Wanted: a guard across the knuckles of a sensor glove, against knocks on table edges. It also hides the seam where the fingers join the hand.

Positions are in mm from a point above the middle of the hand's back, x toward the fingers, y toward the thumb, z up.

- Knuckle centres, index to little (x, y): 67, 40; 70, 13; 67, -17; 63, -46.
- The finger seam crosses the hand at x 68.
- At x 58 the hand reaches from y -62 to y 50. Its top is at z -6, nearly flat in the middle, and its sides are fullest at z -25.
- A thread tie for the little finger's sensor is sewn through the guard at x 46, y -59.
- The knuckles bend by 90 degrees, and the guard must not hold them back.

Knocks call for padding, and a hand that bends calls for something thin, so this is padded fabric 1.5 mm thick. It is laser cut flat and rolled over the hand. All its bends run along x, so one flat outline makes it.

Laid flat it is 129 mm across. From the middle outward each side has a nearly flat stretch, then a 38 mm radius, then a 10 mm radius that turns it down the side of the hand. That reaches both edges and gives the little finger's tie something to hold.

The front edge is an arc of 115 mm radius, because the knuckles lie on an arc too. In the middle it reaches x 75, which covers the seam by 7 mm. Toward the sides it falls back by 20 mm to free the index finger, so it stops 2 mm short of the index knuckle's centre and leaves the ends of the seam bare. It still runs past the other three centres, by 3 mm at the middle finger, 7 mm at the ring finger and 5 mm at the little finger. So the guard must be sewn to the back of the hand only, behind the knuckles, and its front edge left loose: sewn to the fingers, it would hold them back. The rear edge is a flatter arc of 380 mm radius.

CAD program (CadQuery, mm):

```python
"""Knuckle panel.

The origin is on its underside, at x 54, y -6, z -5.7 of the brief's positions; from there x dips by 4 degrees toward the fingers.
"""

import math
import cadquery as cq

PADDING = 1.5
KNUCKLE_ROLLS = [(18, 220, 5), (2, 38, 13), (2, 10, 76)]
KNUCKLE_EDGES = (-14, 380), (21, 115)
KNUCKLE_HALF = sum(flat + math.radians(turn) * (radius + PADDING / 2) for flat, radius, turn in KNUCKLE_ROLLS)


def knuckle_station(across):
    """On the knuckle panel's underside, so far from its middle as the panel lies flat."""
    at, side, left = cq.Location(), math.copysign(1, across), abs(across)
    for flat, radius, turn in KNUCKLE_ROLLS:
        run, fibre = min(left, flat), radius + PADDING / 2
        arc = min(left - run, math.radians(turn) * fibre)
        roll = cq.Location((0, side * run, -radius), (1, 0, 0), -side * math.degrees(arc / fibre))
        at, left = at * roll * cq.Location((0, 0, radius)), left - run - arc
    return at


sections = []
for across in (KNUCKLE_HALF * k / 20 for k in range(-20, 21)):
    rear, front = (middle - radius + math.sqrt(radius ** 2 - across ** 2) for middle, radius in KNUCKLE_EDGES)
    plane = cq.Plane(knuckle_station(across) * cq.Location((rear, 0, 0), (1, 0, 0), 90))
    sections.append(cq.Workplane(plane).rect(front - rear, PADDING, centered=False).val())

result = cq.Workplane(obj=cq.Solid.makeLoft(sections))
```
